A tree-harvesting head has two lower knives, each swinging on an upright 40 mm pin. The pin is held at both ends in decks of weldable 20 mm structural steel, 345 mm apart. This part is the pin's seat in a deck.

- The pin measures 39.94 mm and must slide in by hand.
- Both seats of a pin must line up, although the decks are welded first and may be slightly out.
- A bronze flange, 64 mm across, turns on the seat's face; at the upper deck a pack of shims, 50 mm across, lies between them. The other face must not stand out of the deck.
- Side load from the pin: up to 70 kN. Thrust on the lower seat's face from the flange: 36.5 kN.
- The hole in the deck will be cut to suit this part.
- 800 a year.

The seat must carry 70 kN and still be lined up after the decks are welded. I make it a plain ring, turned from hollow bar in S355, which welds to the deck without trouble.

It is 20 mm long, as thick as the deck, so both faces lie flush. The outside is 68 mm. After the 1 mm chamfers the face is flat to 66 mm, which supports the whole 64 mm flange. The thrust spreads over a ring from 42 to 64 mm, about 1,830 mm², or 20 MPa.

The bore is finished to 40 mm after welding, in line with its partner, so welding distortion is cut away. For that the ring must go to welding with a bore of 36 mm, which leaves 2 mm a side to cut. The program shows the finished bore and lead-ins, with a wall of 14 mm. A 1 mm lead-in at each end guides the pin and leaves 18 mm of bearing length: 70,000 / (40 × 18) = 97 MPa, well within S355.

The weld needs more room than the ring can give it: the 1 mm chamfers alone make a groove only 1 mm deep on each face, and at 70 kN the stress in it would peak at 70,000 / (π × 34 × 2) = 328 MPa, too much for a weld that is loaded again and again. A 5 mm bevel on the ring would leave its face flat to only 58 mm, too little for the 64 mm flange. So the ring keeps its small chamfers, and I ask the deck's designer to have the edges of the hole bevelled 5 mm at 45° on both faces before welding. That brings the peak down to 70,000 / (π × 34 × 10) = 66 MPa; the weld is then ground flush.

CAD program (build123d, mm):

```python
"""Knife boss."""

from collections import namedtuple
from build123d import *

Ram = namedtuple("Ram", "bore rod tube base_eye rod_eye shut stroke grams ports elbows", defaults=[None])
LEAD_IN = 1
BUSH_WALL = 5
BUSH_FLANGE = 4
END_PLAY = 1
SHIM = 3  # a pack of shims, made up to suit, takes the error of welding at each long pivot
SEAT_STEP = 2  # a tube is this much narrower a side behind the seat of its bush
MAIN_PIN = 50
KNIFE_PIN = 40
ARM_BOSS_D, KNIFE_BOSS_D = 76, 68
PLATE = 20
MID_PLATE = 15
LOWER_DECK_Z = 535
UPPER_DECK_Z = 955
LOWER_DECK_TOP = LOWER_DECK_Z + PLATE
SIDE_X = 315
SIDE_OUT = SIDE_X + MID_PLATE
TILT_RAM_X = 398
TILT_RAM = Ram(70, 40, 84, (KNIFE_PIN, 76, 36), (KNIFE_PIN, 72, 36), 550, 309, (10000, 6000), (0, 1, 0), (-3, 0, 1))
CRANK_BOSS_D = 64
LEG_BOSS_D = 90
LEG_BOSS_L = 40
ARM_TUBE_D = 90
WHEEL_PIN = 20
WHEEL_CHEEK_X = 86
WHEEL_SLEEVE_D = 38
UP = (Align.CENTER, Align.CENTER, Align.MIN)


def rounded(corners):
    """A polygon; a corner given as (x, y, radius) is rounded."""
    points = [corner[:2] for corner in corners]
    if sum(a[0] * b[1] - a[1] * b[0] for a, b in zip(points, points[1:] + points[:1])) < 0:
        points.reverse()
    with BuildSketch() as sketch:
        Polygon(*points, align=None)
        for x, y, radius in (corner for corner in corners if len(corner) == 3):
            fillet(sketch.vertices().sort_by_distance((x, y, 0))[0], radius)
    return sketch.sketch


def turned(*profile):
    """The half section of a round piece from its corners (radius, height), to revolve about z."""
    return Plane.XZ * rounded(list(profile))


def bored(diameter, depth):
    """A bore below z = 0, with its lead-in."""
    r = diameter / 2
    with BuildPart() as hole:
        revolve(turned((0, 0), (r + LEAD_IN, 0), (r, -LEAD_IN), (r, -depth), (0, -depth)))
    return hole.part


def cut(shape, *places):
    with Locations(*places):
        add(shape, mode=Mode.SUBTRACT)


def make_tube(outside, seat, length, depth):
    with BuildPart() as tube:
        Cylinder(outside / 2, length, align=UP)
        chamfer(tube.edges().filter_by(GeomType.CIRCLE), LEAD_IN)
        Hole(seat / 2 - SEAT_STEP)
        cut(bored(seat, depth), Pos(0, 0, length), Rot(180, 0, 0))
    return tube.part


CRANK_BOSS_L = TILT_RAM_X - TILT_RAM.rod_eye[2] / 2 - 2 - SIDE_OUT
TUBES = {"Leg boss": (LEG_BOSS_D, MAIN_PIN + 2 * BUSH_WALL, LEG_BOSS_L, LEG_BOSS_L),
         "Arm tube": (ARM_TUBE_D, MAIN_PIN + 2 * BUSH_WALL, UPPER_DECK_Z - LOWER_DECK_TOP - 2 * (BUSH_FLANGE + END_PLAY) - SHIM, LEG_BOSS_L + 2),
         "Arm boss": (ARM_BOSS_D, MAIN_PIN, PLATE, PLATE), "Knife boss": (KNIFE_BOSS_D, KNIFE_PIN, PLATE, PLATE),
         "Crank boss": (CRANK_BOSS_D, KNIFE_PIN, CRANK_BOSS_L, CRANK_BOSS_L),
         "Wheel sleeve": (WHEEL_SLEEVE_D, WHEEL_PIN + 6, 2 * WHEEL_CHEEK_X - 5, 22)}

result = make_tube(*TUBES['Knife boss'])
```
